- Shuts the brush chamber at a motor's rear and holds the shaft's tail bearing. The shaft decides where that bearing sits.
- Datum: the chamber's rim, 21.9 mm outside; plus is rearward.
- Chamber: 17.8 mm bore, with two 4.4 mm screw bosses on a 12.7 mm circle at −20° and 160°. Spring posts stand at (4.3, 5.8) and (−4.3, −5.8) mm, up to −0.3.
- Bearing: 2 × 6 × 2.5 mm, with a shield on each side that keeps the brush dust in, from 0 to 2.5. An encoder rests on the cover at 1.5 and centres on the rest of the bearing.
- The commutator ends at −1.2.
- Two brushes, 2 mm wide, lie on the y axis with their open side at −2.0; they must not lift out.
- Two terminals, 2.8 × 0.4 mm, pass out at y = ±9.1; their ears end at 0.
- Two 2.2 mm screws pass through to the bosses.
- Brush dust stays inside. About 94 °C.
- 3,000 a year.

The shaft already runs in its own bearings, so a cover that located itself hard would bend it. I let this one float: its lip has a little play in the chamber, and adhesive fixes it where the shaft puts it. The lip is 1 mm deep, follows the bosses and is left out beside the spring posts.

It is moulded in flame-retardant, glass-filled PBT, as it touches live terminals and a hot motor.

The bearing is bonded in a 6.04 mm seat, 1.5 mm deep, so 1 mm stands out for the encoder. The seat's floor is a 0.8 mm boss on the inner side, 0.4 mm clear of the commutator, with a 5 mm hole for the shaft.

Two pads reach in 1.9 mm. They close the brush guides with 0.1 mm of play and back the terminals. Notches 3 mm wide let the terminals out while the cover's face traps their ears. The adhesive bead shuts what gap remains. The screws pass 2.6 mm holes.

The part in OpenSCAD (millimetres):

```openscad
// End cover.

$fn = 96;

EDGE = 0.2;  // broken edge
LEAD_IN = 0.3;  // chamfer on seats, spigots and shaft ends
SLIP = 0.04;  // play of machined spigots and bonded seats
LOOSE = 0.2;  // play of moulded fits
MOTOR_LEN = 47;
TUBE_D = 21.9;  // under 22 with its paint
TUBE_LEN = 42.5;
TAIL_BEARING = [2, 6, 2.5];
HOLDER_SPIGOT = 3;
HOLDER_LEN = 6;
HOLDER_FLOOR = 1.1;
HOLDER_BORE = 17.8;
HOLDER_Z = -TUBE_LEN + HOLDER_SPIGOT;
HOLDER_BOSS_R = 0.8;
BRUSH_W = 2;
BRUSH_H = 2.8;
BRUSH_PLAY = LOOSE / 2;
RAIL_FROM = 3.6;
POST_X = 4.3;
POST_D = 1.8;
BOSS_D = 4.4;
BOSS_CIRCLE = 12.7;
BOSS_CLOCK = -20;
TAB_W = 2.8;
TAB_T = 0.4;
TAB_SPAN = 18.2;
TAB_PLAY = LOOSE / 2;
COVER_T = MOTOR_LEN + HOLDER_Z - HOLDER_LEN;
COVER_LIP = 1;
SEAT_BOSS_D = 7.6;
SEAT_FLOOR = 0.8;
SEAT_HOLE = 5;
TAPPING_CLEAR = 2.6;
TAB_INNER = (TAB_SPAN - TAB_T) / 2;
PAD_H = HOLDER_LEN - HOLDER_FLOOR - BRUSH_H - 2 * BRUSH_PLAY;
eps = 0.01;

module at_bosses() {
    for (a = [0, 180])
        rotate(BOSS_CLOCK + a)
            translate([BOSS_CIRCLE / 2, 0])
                children();
}

// The two screw bosses of the brush holder, each tied to the wall.
module boss_outline(grown = 0) {
    at_bosses() {
        circle(BOSS_D / 2 + grown);
        translate([0, -BOSS_D / 2 - grown])
            square([(HOLDER_BORE - BOSS_CIRCLE) / 2 + 2 * EDGE + grown, BOSS_D + 2 * grown]);
    }
}

// The brush holder's chamber, with the bosses blended into its wall.
module chamber_outline(off_wall = 0, off_bosses = 0) {
    offset(r = HOLDER_BOSS_R)
        offset(delta = -HOLDER_BOSS_R)
            difference() {
                circle(HOLDER_BORE / 2 - off_wall);
                boss_outline(off_bosses);
            }
}

difference() {
    union() {
        cylinder(d = TUBE_D, h = COVER_T);
        translate([0, 0, -SEAT_FLOOR])
            cylinder(d = SEAT_BOSS_D, h = SEAT_FLOOR + eps);

        // lip, which floats in the holder until the adhesive sets
        translate([0, 0, -COVER_LIP])
            linear_extrude(COVER_LIP + eps)
                difference() {
                    chamber_outline(LOOSE / 4, EDGE);
                    circle(HOLDER_BORE / 2 - COVER_LIP);
                    square([2 * (POST_X + LOOSE) + POST_D, TUBE_D], center = true);
                }

        // pads that close the brush guides and back the tabs
        translate([0, 0, -PAD_H])
            linear_extrude(PAD_H + eps)
                for (side = [-1, 1])
                    translate([0, side * (RAIL_FROM + TAB_INNER - TAB_PLAY) / 2])
                        square([BRUSH_W - LOOSE, TAB_INNER - TAB_PLAY - RAIL_FROM], center = true);
    }

    // notches for the tabs
    translate([0, 0, -eps])
        linear_extrude(COVER_T + 2 * eps)
            difference() {
                square([TAB_W + 2 * TAB_PLAY, 2 * TUBE_D], center = true);
                square([TUBE_D, 2 * (TAB_INNER - TAB_PLAY)], center = true);
            }

    // seat of the tail bearing
    cylinder(d = TAIL_BEARING[1] + SLIP, h = COVER_T + eps);
    translate([0, 0, -SEAT_FLOOR - eps])
        cylinder(d = SEAT_HOLE, h = SEAT_FLOOR + COVER_T + 2 * eps);
    translate([0, 0, COVER_T - LEAD_IN])
        cylinder(r1 = (TAIL_BEARING[1] + SLIP) / 2,
                 r2 = (TAIL_BEARING[1] + SLIP) / 2 + LEAD_IN + eps,
                 h = LEAD_IN + eps);

    at_bosses()
        translate([0, 0, -PAD_H - eps])
            cylinder(d = TAPPING_CLEAR, h = PAD_H + COVER_T + 2 * eps);
}
```
